We need the pane through which a pipette's volume counter is read. Take the handle's axis and the mid-height of the opening as datum.

The opening is 5.6 mm wide and 21.6 mm high. Round it lies a recess whose floor, 7.2 x 23.4 mm, is 10.1 mm from the axis; the handle's outer face is at 11.1 mm. Behind the opening is a round bore, 8.57 mm in radius at the opening's top end and 8.79 mm at its bottom end. Counter drums turn inside, so keep everything beyond 7.6 mm from the axis. The figures run down the middle of the opening and must stay clear.

It is fitted from outside and must stay in without glue. It carries no load but a fingertip, and is wiped with 70% ethanol at 15 to 40 °C. 50,000 a year.

The pane must be clear, sit flush and hold itself from behind. I mould it in polycarbonate, which stays tough when it is bent during fitting; acrylic would be more likely to crack. Resistance to ethanol has to be tested.

The pane is 7.1 x 23.1 x 1 mm. It sits in the recess, flush with the outer face, and laps the opening by 0.75 mm all round, which covers the gap.

Four prongs, 1.05 mm wide, stand in the corners, so the middle of the view is free. Each ends in a barb that reaches 0.45 mm past the end of the opening and hooks behind the bore. The prongs are too short to bend much, so the long pane bows instead, helped by a ramp on each barb. The upper and lower barbs sit at different depths because the bore tapers. The innermost point is 7.7 mm from the axis, clear of the drums.

CAD program (build123d, mm):

```python
"""Window. The pane laps the opening all round. Four corner prongs, clear of the figures, enter as it bows and hook behind the bore."""

from build123d import *

DRAFT = 0.01
FLAT_Y = 11.1
WINDOW, WINDOW_L, WINDOW_W = 39.5, 21.6, 5.6
PANE_LAP, PANE_T, PRONG_W = 0.75, 1, 1.05
SHOULDER = 12.5
BORE_R = 8.95


def outline(*points, on=Plane.XZ):
    """A face through points: (r, z) of a round piece, or a side view."""
    with BuildSketch(on) as sketch:
        with BuildLine():
            Polyline(*points, close=True)
        make_face()
    return sketch.sketch


def bore_r(level):
    return BORE_R - DRAFT * (level - SHOULDER)


end = WINDOW_L / 2 - 0.05
with BuildPart() as window:
    for side in (1, -1):
        r = bore_r(WINDOW + side * end)
        prong = ((10.9, end - 1), (10.9, end), (r, end), (r, end + 0.5), (r - 0.25, end + 0.5), (r - 0.85, end - 0.05), (r - 0.85, end - 1))
        revolve(outline(*((x, side * z) for x, z in prong)), Axis.Z)
    with BuildSketch(Plane.XZ):
        with GridLocations(WINDOW_W - 0.1 - PRONG_W, 0, 2, 1):
            Rectangle(PRONG_W, 2 * WINDOW_L)
    extrude(amount=FLAT_Y, mode=Mode.INTERSECT)
    with Locations((0, PANE_T / 2 - FLAT_Y, 0)):
        Box(WINDOW_W + 2 * PANE_LAP, PANE_T, WINDOW_L + 2 * PANE_LAP)

result = window.part
```
